A steel beam that carries a robot's two rear wheels rocks 1 degree each way on a 6 mm steel pin, and needs a bearing at each end of its 9 mm cross bore, which is 50.8 mm long. The cheeks that hold the pin stand 3.7 mm from the beam's side faces, and the bearing must also keep the beam from rubbing on them. Each one carries at most 53 N standing, and 113 N when the robot is about to tip backward, close to a floor that is mopped daily and where nobody will oil it; 40 a year are wanted.

Slow rocking through 1 degree, no oil and a damp floor suit acetal, which slides dry on steel and hardly swells. At 40 a year it is turned from bar, with bore, body and flange made in one chucking so that they run true to each other.

The body is 9.06 mm across, a light press in the 9 mm bore, and 12 mm long with a 0.5 mm chamfer to start it. The bore is turned to 6.1 mm. The press closes it by about 0.06 mm inside the beam, which leaves about 0.04 mm for free running on the pin. Over the 12 mm inside the beam the pressure is at most 113 / (6 x 12) = 1.6 MPa, which is low for acetal.

An 11 mm flange stops the bush against the beam's side and takes the thrust. It is 3.3 mm thick, so 0.4 mm stays free at each cheek: the beam is guided but can't bind.

CAD program (build123d, mm):

```python
"""Guide bush."""

from build123d import *

LEAD_IN = 0.5
PIVOT_HOLE = 6.1
BUSH_D, BUSH_L, BUSH_FLANGE, BUSH_FLANGE_T = 9, 12, 11, 3.3


def lathe(*profile, at=(Location(),), mode=Mode.ADD):
    """A profile of (radius, z) revolved about z."""
    with BuildPart(mode=Mode.PRIVATE) as body:
        with BuildSketch(Plane.XZ):
            with BuildLine():
                Polyline(*profile, close=True)
            make_face()
        revolve(axis=Axis.Z)
    add([place * body.part for place in at], mode=mode)


def bush_profile():
    """(radius, z) from the nose to the flange's face; z = 0 lies against the beam."""
    c, r, rim = LEAD_IN, (BUSH_D + 0.06) / 2, BUSH_FLANGE / 2
    return [(r - c, -BUSH_L), (r, c - BUSH_L), (r, 0), (rim, 0), (rim, BUSH_FLANGE_T)]


with BuildPart() as bush:
    lathe((PIVOT_HOLE / 2, -BUSH_L), *bush_profile(), (PIVOT_HOLE / 2, BUSH_FLANGE_T))

result = bush.part
```
